In a robot arm's servo bracket, each ear of the servo is drawn up against a small plate at the top of the bracket's end. That plate is wanted here: 1,200 a year.

Distances run inwards from the outer face of the bracket's end.

- Bracket end: 3 mm thick, 20 mm wide, with four open notches in its top edge, 2.93 mm wide and 3 mm deep, at ±2.86 and ±8.57 mm across. One end in eight is wider and has closed slots at the same places.
- Servo case: begins at 11.25 mm.
- Ear screws: two M3, at 6.7 mm in and ±5 mm across. They must locate the servo.
- A rib stands on the ear along its middle, 1.2 mm wide and up to 1.7 mm high. It runs 5.5 mm from the case towards the end.
- A stalled servo (2.25 N m, ear screws 49.5 mm apart) pushes the plate sideways.

The sideways push is 2.25 / 0.0495 = 45 N. The outer notches of most ends are open at the side too, so the outermost finger on the side pushed towards has nothing to bear on. The other three, each with a 3 × 3 mm flank, take the push at 45 / 27 = 1.7 MPa, so 3 mm acrylic is ample. The laser cuts the whole shape.

The tab is 11.0 mm long and 20 mm wide, which stops it 0.25 mm short of the servo case. Three notches in its outer edge leave the four fingers for the bracket's end, with play for cement.

The ear has to lie flat, so a slot 2.4 mm wide runs 5.5 mm in from the inner edge and clears the rib. Its width allows the servo some sideways error on the way in. The screw holes are 3.2 mm, close on M3, because they set the servo's position.

The part in build123d (millimetres):

```python
"""Ear tab. x = 0 is the bracket's end."""

from collections import namedtuple
from build123d import *

T = 3  # cast acrylic sheet
PLAY = 0.15  # of a tab in its notch, along the edge
M3 = 3
PIN_HOLE = 3.2  # close on an M3 screw
Servo = namedtuple("Servo", "length width ears ear_t pitch_x pitch_y hole up down nose collar_d collar_h spline_d teeth spline_h screw horn_d horn_t horn_circle")
STANDARD = Servo(length=40.4, width=20, ears=54.5, ear_t=2.5, pitch_x=49.5, pitch_y=10, hole=4.4, up=10, down=26.7, nose=10.1,
                 collar_d=13, collar_h=1.6, spline_d=5.9, teeth=25, spline_h=3.8, screw=M3, horn_d=20, horn_t=2.5, horn_circle=14)
RIB_L = 5.5
EAR_INSERT_AF = 7
FLAT_PLAY = 0.2  # between the bracket's end and the hexagon flange of the tapped insert in each ear hole
BRACKET_L, BRACKET_W = STANDARD.pitch_x + EAR_INSERT_AF + 2 * FLAT_PLAY + 2 * T, STANDARD.width
BRACKET_FINGER = BRACKET_W / 7
BRACKET_NOTCH = BRACKET_FINGER + PLAY / 2  # both plates of a joint are notched so
RIB_NOTCH = 2.4  # in an ear tab
SERVO_PLAY = 0.25  # at each side of a case
EAR_TAB_L = (BRACKET_L - STANDARD.length) / 2 - SERVO_PLAY
EAR_HOLE_IN = (BRACKET_L - STANDARD.pitch_x) / 2  # from the bracket's end


def row(count, pitch):
    return [(k - (count - 1) / 2) * pitch for k in range(count)]


with BuildPart() as tab:
    with BuildSketch():
        Rectangle(EAR_TAB_L, BRACKET_W, align=(Align.MAX, Align.CENTER))
        with Locations(*[(-EAR_HOLE_IN, y) for y in row(2, STANDARD.pitch_y)]):
            Circle(PIN_HOLE / 2, mode=Mode.SUBTRACT)
        with Locations((-EAR_TAB_L, 0)):
            SlotOverall(2 * RIB_L, RIB_NOTCH, mode=Mode.SUBTRACT)
        with GridLocations(0, 2 * BRACKET_FINGER, 1, 3):
            Rectangle(2 * T, BRACKET_NOTCH, mode=Mode.SUBTRACT)
    extrude(amount=T)

result = tab.part
```
